This case holds a seed spreader's drives and keeps seed off them. Datum: the disc shaft's axis, x to the tail; heights from the lower rim, millimetres.

- Bearing tube: 28 diameter, its 33 flange topping out at 45.5. The gate, 1.5 thick and 44 in radius, turns on that flange.
- Gate's seat plate: at 47.3, screws at radii 46, 54, 47 and angles -24°, 210°, 37°.
- Seed window: radii 18 to 41, from 163° to 238°.
- Disc motor: x = 64, boss 16, four M3 on a 26 circle. A belt under it, on pulleys 16 high, must be tensioned.
- Servo: x = -70, flange at 31, holes 49.5 x 10.
- Guard below and cover at 103: M3 columns at (-98, ±42), (70, ±29).
- Control box on the nose: three cables come through its duct at heights 59, 71 and 83; two M3 screws hold it at (-119.5, ±21.9), height 72.

The disc motor gives 0.16 N m, 0.4 at its peak, and the servo 1.6 at stall. Sun, rain, fertiliser. 150 a year.

One moulding can place every drive, so I accept a mould at 150 a year: a case this large and thin-walled would be slow to print each time. ASA stands sun and rain. Walls are 2.2 mm with 1° of draft, which thins the lower rim to 1.9 mm and the chute's foot to 1.2.

A shelf 19 mm above the lower rim divides the case. Pulleys and belt run below it; motor and bearing tube stand above, and the servo hangs through an opening. The motor's holes are slots with 1.5 mm of travel, to tension the belt. Two 6 mm holes in the side let a key reach the pulleys' set screws.

A walled chute carries seed from the window down through both rooms, past the drives. Its rim reaches the gate's seat, and a ledge inside takes a soft lip for the gate to close on. A round tower holds the bearing tube, which must be bonded in, since draft widens the bore from 28.1 mm at its foot to 29 at its top; the flange sets the tube square. Three posts hold the seat plate so that the gate has 0.3 mm of play.

Hollow bosses carry the four columns. The tail has four outside ribs, which need a slide in the mould. The seven holes through the outer walls are drilled after moulding.

The model, in FreeCAD:

```python
"""Spreader housing. The disc shaft's axis stands at x = 46, y = 0, and the lower rim at z = 122; +x is the tail."""

import FreeCAD as App
import Part
from FreeCAD import Vector
from math import asin, atan, cos, degrees, hypot, pi, radians, sin, tan

CLEAR = {3: 3.4, 4: 4.5, 5: 5.5}  # clearance holes, ISO 273
PILOT = 2.3  # for 2.9 tapping screws
SHEET = 1.5
WIRE_HOLE = 6
DRIVER_OUTLETS = {"motor": -29, "servo": -17, "sensor": -5}
SHAFT_X, DISC_MOTOR_X, SERVO_X = 46, 110, -24
WALL = 2.2
INSIDE_R = 0.6
DRAFT = 1
CASE_PLAN = (-76, 76, 58, 131, 40, 18)  # nose: x, half width, radius; tail: likewise
CASE_Z = 122
SHELF_Z = 141
SHELF_T = WALL
CASE_TOP = 225
COLUMNS, COLUMN_L = [(-52, 42), (-52, -42), (116, 29), (116, -29)], 80
RIB_X, RIB_Z = 85, (150, 162, 174, 186)
DUCT_Z = (166, 222)
DUCT_EAR_ANGLE = 15
DRIVER_Z = 210
GATE_Z = 167.5
GATE_PLAY = 0.3
GATE_R = 44
SEAT_Z = GATE_Z + SHEET + GATE_PLAY
OUTLET = (18, 41, 163, 238)  # the gate's window, radii and angles: it lies 20 degrees round from the nose, which centres the swath
GATE_SECTOR, CHUTE, LIP_T = (10, GATE_R, OUTLET[2] - 1, 250), (OUTLET[0], GATE_R + 0.4, 146, 243), 6  # the gate shuts one degree into a sponge lip
LIP_Z = SEAT_Z - LIP_T
CARTRIDGE_D = 28
CARTRIDGE_FLANGE = 33
PULLEY_Z = 124
SET_SCREW_Z = 12.5
SERVO_Z, SERVO_LEAD_Y, SERVO_HOLES = 153, -26, [(x, y) for x in (-34.85, 14.65) for y in (-5, 5)]
GEAR_MOTOR_PCD = 26
BELT_SET = 1.5
X, Y, Z = Vector(1, 0, 0), Vector(0, 1, 0), Vector(0, 0, 1)


def polar(r, angle, x=0):
    return x + r * cos(radians(angle)), r * sin(radians(angle))


GEAR_MOTOR_HOLES = [polar(GEAR_MOTOR_PCD / 2, a) for a in range(15, 360, 90)]  # a key reaches each past belt and pulley
SEAT_POSTS = [polar(46, -24), polar(54, 210), polar(47, 37)]  # the first and the last stop the gate, 2 degrees past the servo's travel


def pos(x, y, z):
    return App.Placement(Vector(x, y, z), App.Rotation())


def turn(axis, angle):
    return App.Placement(Vector(0, 0, 0), App.Rotation(axis, angle))


def line(a, b):
    return Part.LineSegment(a, b).toShape()


def arc(a, b, c):
    return Part.Arc(a, b, c).toShape()


def drill(d, depth, at, along=Z):
    return Part.makeCylinder(d / 2, depth, Vector(*at), along)


def figure(points, radii):
    """A closed outline through the points, with its corners rounded."""
    corners = []
    for i, p in enumerate(points):
        u = (points[i - 1] - p).normalize()
        v = (points[(i + 1) % len(points)] - p).normalize()
        half = u.getAngle(v) / 2
        inward = (u + v).normalize()
        r = radii[i]
        corners.append((p + u * (r / tan(half)), p + inward * (r / sin(half) - r), p + v * (r / tan(half))))
    edges = []
    for i, corner in enumerate(corners):
        edges.append(arc(*corner))
        edges.append(line(corner[2], corners[(i + 1) % len(corners)][0]))
    return Part.Wire(edges)


def fan(r0, r1, first, last, grow=0.0):
    """Part of a ring round the shaft, between two angles, widened on all sides."""
    r0, r1, middle = r0 - grow, r1 + grow, (first + last) / 2
    i, o = degrees(asin(grow / r0)), degrees(asin(grow / r1))
    at = lambda r, angle: Vector(*polar(r, angle, SHAFT_X), 0)
    a, b, c, d = at(r0, first - i), at(r1, first - o), at(r1, last + o), at(r0, last + i)
    return Part.Wire([line(a, b), arc(b, at(r1, middle), c), line(c, d), arc(d, at(r0, middle), a)])


def slot(length, d, x, y):
    """A slot through the shelf, along x."""
    r, h = d / 2, length / 2
    at = lambda dx, dy: Vector(x + dx, y + dy, SHELF_Z)
    wire = Part.Wire([
        line(at(-h, -r), at(h, -r)),
        arc(at(h, -r), at(h + r, 0), at(h, r)),
        line(at(h, r), at(-h, r)),
        arc(at(-h, r), at(-h - r, 0), at(-h, -r)),
    ])
    return Part.Face(wire).extrude(Vector(0, 0, SHELF_T))


def prism(wire, z0, z1):
    return Part.Face(wire.translated(Vector(0, 0, z0))).extrude(Vector(0, 0, z1 - z0))


def case_plan(inset=0.0):
    x0, y0, r0, x1, y1, r1 = CASE_PLAN
    slope = (y1 - y0) / (x1 - x0)
    half = lambda x: y0 + slope * (x - x0) - inset * hypot(1, slope)
    a, b = x0 + inset, x1 - inset
    points = [Vector(a, -half(a), 0), Vector(b, -half(b), 0), Vector(b, half(b), 0), Vector(a, half(a), 0)]
    return figure(points, [r0 - inset, r1 - inset, r1 - inset, r0 - inset])


def chute_plan(inset):
    return fan(*CHUTE, -inset)


def servo_plan(inset):
    x0, x1, y = SERVO_X - 30.7 + inset, SERVO_X + 10.5 - inset, 10.4 - inset
    return Part.makePolygon([Vector(x0, -y, 0), Vector(x1, -y, 0), Vector(x1, y, 0), Vector(x0, y, 0), Vector(x0, -y, 0)])


def lean(height):
    return height * tan(radians(DRAFT))


def drafted(plan, inset, z0, z1):
    """Extrudes a level plan from z0 to z1, narrowing by the draft."""
    start = plan(inset).translated(Vector(0, 0, z0))
    end = plan(inset + lean(abs(z1 - z0))).translated(Vector(0, 0, z1))
    return Part.makeLoft([start, end], True, True)


def hollow(inset, z0, z1):
    """A moulded pocket from z0 to its floor at z1, with rounded corners."""
    core = drafted(case_plan, inset, z0, z1)
    return core.makeFillet(INSIDE_R, [e for e in core.Edges if all(abs(v.Z - z1) < 1e-4 for v in e.Vertexes)])


def peg(d, at, z0, z1):
    """A round boss or core pin that narrows from z0 to its diameter at z1."""
    height = abs(z1 - z0)
    return Part.makeCone(d / 2 + lean(height), d / 2, height, Vector(*at, z0), Vector(0, 0, 1 if z1 > z0 else -1))


def nose(z):
    """The inside of the housing's nose at that height, z inward."""
    return pos(CASE_PLAN[0] + WALL + lean(CASE_TOP - z), 0, z) * turn(Y, 90 - DRAFT)


def flank(x, z):
    """The outside of the housing's +y wall, z outward."""
    x0, y0, _, x1, y1, _ = CASE_PLAN
    slope = (y1 - y0) / (x1 - x0)
    return pos(x, y0 + slope * (x - x0), z) * turn(Z, degrees(atan(slope))) * pos(0, -lean(CASE_TOP - z), 0) * turn(X, -90 - DRAFT)


def cheek(side, z):
    """The outside of the housing's rounded nose, beside the duct, z outward."""
    x0, y0, r, x1, y1, _ = CASE_PLAN
    flat = y0 - r * tan((pi / 2 + atan((y0 - y1) / (x1 - x0))) / 2)
    return pos(x0 + r, side * flat, z) * turn(Z, 180 - side * DUCT_EAR_ANGLE) * pos(r - lean(CASE_TOP - z), 0, 0) * turn(Y, 90 + DRAFT)


DUCT_SCREWS = [cheek(side, sum(DUCT_Z) / 2) for side in (1, -1)]
KEY_HOLES = [flank(x, PULLEY_Z + SET_SCREW_Z) for x in (SHAFT_X, DISC_MOTOR_X)]  # a key reaches the pulleys' set screws through these
WALL_HOLES = [*((9, nose(DRIVER_Z + z) * pos(0, 0, -WALL)) for z in DRIVER_OUTLETS.values()), *((CLEAR[3], p) for p in DUCT_SCREWS), *((WIRE_HOLE, p) for p in KEY_HOLES)]


def housing_moulding():
    shelf_top, shaft = SHELF_Z + SHELF_T, (SHAFT_X, 0)
    front = Part.makeBox(RIB_X + 100, 200, CASE_TOP - CASE_Z, Vector(-100, -100, CASE_Z))
    ribs = []
    for z in RIB_Z:
        sections = [case_plan(lean(CASE_TOP - z) - out).translated(Vector(0, 0, z + rise)) for rise, out in ((0, -0.1), (1.4, 1.3), (2.6, 1.3), (4, -0.1))]
        ribs.append(Part.makeLoft(sections, True, True).cut(front))  # the ribs wrap the tail only
    body = drafted(case_plan, 0, CASE_TOP, CASE_Z).fuse(ribs)
    body = body.cut(hollow(WALL, CASE_TOP, shelf_top))
    body = body.cut(hollow(WALL + lean(CASE_TOP - SHELF_Z), CASE_Z, SHELF_Z))

    # chute, bearing tower, bosses for the standoffs, the gate's seat and the servo, motor seat
    body = body.fuse(drafted(chute_plan, -WALL, shelf_top, SEAT_Z))  # its rim and its closing wall reach the seat; the gate fills the gap over the other two walls
    body = body.fuse(drafted(chute_plan, -WALL, SHELF_Z, CASE_Z))
    gate_floor = GATE_Z - GATE_PLAY
    body = body.cut(Part.makeCylinder(OUTLET[0] + 0.4, SEAT_Z - gate_floor, Vector(SHAFT_X, 0, gate_floor)))
    body = body.cut(prism(fan(GATE_SECTOR[0], CHUTE[1] + lean(LIP_T), OUTLET[2], GATE_SECTOR[3] + 20), gate_floor, SEAT_Z))
    body = body.fuse(peg(CARTRIDGE_FLANGE + 0.6, shaft, shelf_top, GATE_Z - 2))
    body = body.cut(peg(CARTRIDGE_FLANGE + 0.6, shaft, GATE_Z, GATE_Z - 2))
    body = body.cut(peg(CARTRIDGE_D + 0.1, shaft, GATE_Z, SHELF_Z))
    body = body.cut(drafted(chute_plan, -lean(LIP_Z - WALL - CASE_Z), CASE_Z, LIP_Z - WALL))
    body = body.cut(drafted(chute_plan, -lean(LIP_T), SEAT_Z, LIP_Z))
    body = body.cut(prism(fan(*CHUTE[:2], OUTLET[2], CHUTE[3]), LIP_Z - WALL, LIP_Z))  # what is left is the lip's ledge
    for at in COLUMNS:
        body = body.fuse([peg(7.5, at, SHELF_Z, CASE_Z), peg(7.5, at, shelf_top, CASE_TOP - COLUMN_L)])
        body = body.cut(peg(CLEAR[3], at, CASE_Z, CASE_TOP - COLUMN_L))
    for x, y in SEAT_POSTS:
        at = (SHAFT_X + x, y)
        body = body.fuse(peg(6.5, at, shelf_top, SEAT_Z))
        body = body.cut([peg(3.2, at, SHELF_Z, SEAT_Z - 11), drill(PILOT, 9, (*at, SEAT_Z), -Z)])
    body = body.cut(drafted(servo_plan, 0, shelf_top, SHELF_Z))
    for x, y in SERVO_HOLES:
        at = (SERVO_X + x, y)
        body = body.fuse(peg(6, at, shelf_top, SERVO_Z))
        body = body.cut(drill(PILOT, 9, (*at, SERVO_Z), -Z))
    body = body.cut(drill(12, SHELF_T, (SERVO_X, SERVO_LEAD_Y, SHELF_Z)))
    # the motor slides to tension the belt
    slots = [slot(BELT_SET, 16.4, DISC_MOTOR_X, 0)]
    slots += [slot(BELT_SET, CLEAR[3], DISC_MOTOR_X + x, y) for x, y in GEAR_MOTOR_HOLES]
    return body.cut(slots)


housing = housing_moulding()
for d, place in WALL_HOLES:
    hole = Part.makeCylinder(d / 2, 3 * WALL, Vector(0, 0, -1.5 * WALL))
    housing = housing.cut(hole.transformed(place.toMatrix()))

result = housing.removeSplitter()
Part.show(result)
```
